Needed: 2,000 roof lights a year for a wooden toy police car. The light is a dummy. It shows what the car is and lets a child feel which end is the front.

Take the flat roof surface as datum, on the axis of the socket.
- Socket: 7.9 mm across, ±0.05 mm, 7 mm deep with a flat floor, in beech.
- Roof: flat for 4.5 mm ahead of the axis and 9 mm to each side; the edges fall away beyond that.
- Height: no more than 15 mm above the roof.
- Loads: it must not come out under 90 N straight up, 90 N sideways at its tip, a twist of 0.34 N m, or drops from 850 mm.
- Children under three will chew it, and it is wiped with a wet cloth.

With only 7 mm of socket to hold it, the light has to be short. I let it stand 7 mm proud, which is enough to feel and keeps the lever of a sideways pull to 7 mm. That pull bends the peg to 90 × 7 / 50 = 13 MPa, low for beech.

Stock 8 mm dowel rod fits the flat of the roof and is 0.1 mm larger than the socket, so the peg drives in tight. The lathe knurls the foot to carry glue, and parts the piece at 14 mm. A 0.3 mm chamfer leads it in and leaves 6.7 mm glued: 90 / (π × 8 × 6.7) = 0.5 MPa under the straight pull. At the loose end of the tolerances the grip vanishes, so the glue must hold alone.

The top edge is rounded 1 mm for mouths and hands. After drum sanding the peg is painted blue, except for the foot, where paint would spoil the glue joint.

The part in OpenSCAD (millimetres):

```openscad
// Beacon, upright on its foot: z = 0 is the socket's floor, and the roof surface is at z = 7.

$fn = 96;

beacon_d = 8;
beacon_proud = 7;
beacon_top_r = 1;
socket_depth = 7;  // a window is cut through the car below the socket; only 2 mm of wood is left between them at the thinnest
beacon_lead_in = 0.3;
beacon_length = socket_depth + beacon_proud;

module beacon() {
    r = beacon_d / 2;
    arc_steps = $fn / 4;

    rotate_extrude()
        polygon(concat(
            [[0, 0], [r - beacon_lead_in, 0], [r, beacon_lead_in]],
            [for (i = [0 : arc_steps])
                let (a = 90 * i / arc_steps)
                [r - beacon_top_r + beacon_top_r * cos(a),
                 beacon_length - beacon_top_r + beacon_top_r * sin(a)]],
            [[0, beacon_length]]
        ));
}

beacon();
```
